This part carries a weighing cell and lets it be levelled and swung sideways. The datum is the pan's axis, with +y forward. It stands 8 mm above the base on three hollow M12 × 1 levelling screws at (0, 102) and (±40, -253). It turns about a 6 mm dowel at (0, -255). A 13.96 mm eccentric at (30, 102) pushes it up to 1.5 mm to either side, and itself shifts up to 1.5 mm rearward. On top, M4 threads in the cell's parts stand at (±28, -20), (±28, -122), (9, 27), (9, 53), (±35, -164) and (±35, 70). An M4 earth screw goes at (40, -200). Free floor reaches 90 mm to each side, 155 forward and 310 back. The load is about 35 N, plate included. Static must drain. Volume: 20 a year.

The plate must take the fine threads, cover all the fixing points and sag little. I choose 12 mm 6061-T6, 116 × 382 mm. Between front and rear levelling screws it spans 355 mm, and 35 N in the middle bends it by 35 × 355³ / (48 × 69,000 × 16,700) = 0.03 mm. The M12 × 1 threads get eleven turns.

The outline is laser-cut. The dowel's hole is reamed to 6.03 mm, so the plate turns with little play. The eccentric runs in a milled slot, 14 mm wide and 18 mm long. The slot lies lengthwise, so the eccentric moves the plate only sideways, and 0.5 mm is left at the end of its throw. At the pan this gives 1.5 × 255/357 = 1.07 mm to either side.

Ten M4 screws come from below in countersinks, clear of the base. The plate is left bare, so that the frame, walls and hoods on it are earthed through one lead.

The model, in CadQuery:

```python
"""Sub plate."""

import cadquery as cq

SINK = 2.24  # ISO 10642 head over its thread


def grid(xs, ys):
    return [(x, y) for x in xs for y in ys]


def both(size, middle=0):
    return middle - size, middle + size


SUB_W = 116
SUB_Y = (-266, 116)
SUB_T = 12
ADJUSTERS = [(0, 102), (-40, -253), (40, -253)]
ADJUSTER_M = 12
CELL_DOWEL_D = 6
CELL_DOWEL_AT = (0, -255)
SETTER_AT = (30, ADJUSTERS[0][1])
SETTER_D = 14
SETTER_THROW = 1.5
SETTER_SLOT = 2 * SETTER_THROW + 1
CELL_EARTH_AT = (40, -200)
FRAME_HALF = 32
ROOM_HALF = 24
WALL_X = (FRAME_HALF + ROOM_HALF) / 2
LEG_SCREWS = grid(both(WALL_X), (-20, -122))
STAND_X = 5
STAND_T = 8
STAND_SCREWS = grid([STAND_X + STAND_T / 2], (27, 53))
WALL_Y = (-164, 70)
WALL_SCREW = 35
WALL_SCREWS = grid(both(WALL_SCREW), WALL_Y)
SCREW_M = 4
SCREW_CLEAR = 4.5
DOWEL_HOLE_D = CELL_DOWEL_D + 0.03

top = cq.Workplane("XY")
# Seen from below, y runs the other way
underside = cq.Workplane(cq.Plane(origin=(0, 0, -SUB_T), xDir=(1, 0, 0), normal=(0, 0, -1)))


def from_below(spots):
    return [(x, -y) for x, y in spots]


plate = (
    cq.Workplane("XY", origin=(0, sum(SUB_Y) / 2, -SUB_T))
    .box(SUB_W, SUB_Y[1] - SUB_Y[0], SUB_T, centered=(True, True, False))
    .edges("|Z")
    .fillet(5)
    .copyWorkplane(top)
    .center(*SETTER_AT)
    .slot2D(SETTER_SLOT + SETTER_D, SETTER_D, 90)
    .cutThruAll()
    .copyWorkplane(top)
    .pushPoints(ADJUSTERS)
    .hole(ADJUSTER_M)
    .copyWorkplane(top)
    .pushPoints([CELL_EARTH_AT])
    .hole(SCREW_M)
    .copyWorkplane(underside)
    .pushPoints(from_below([CELL_DOWEL_AT]))
    .cskHole(DOWEL_HOLE_D, DOWEL_HOLE_D + 0.6, 90)
    .copyWorkplane(underside)
    .pushPoints(from_below(LEG_SCREWS + STAND_SCREWS + WALL_SCREWS))
    .cskHole(SCREW_CLEAR, SINK * SCREW_M, 90)
)

result = plate
```
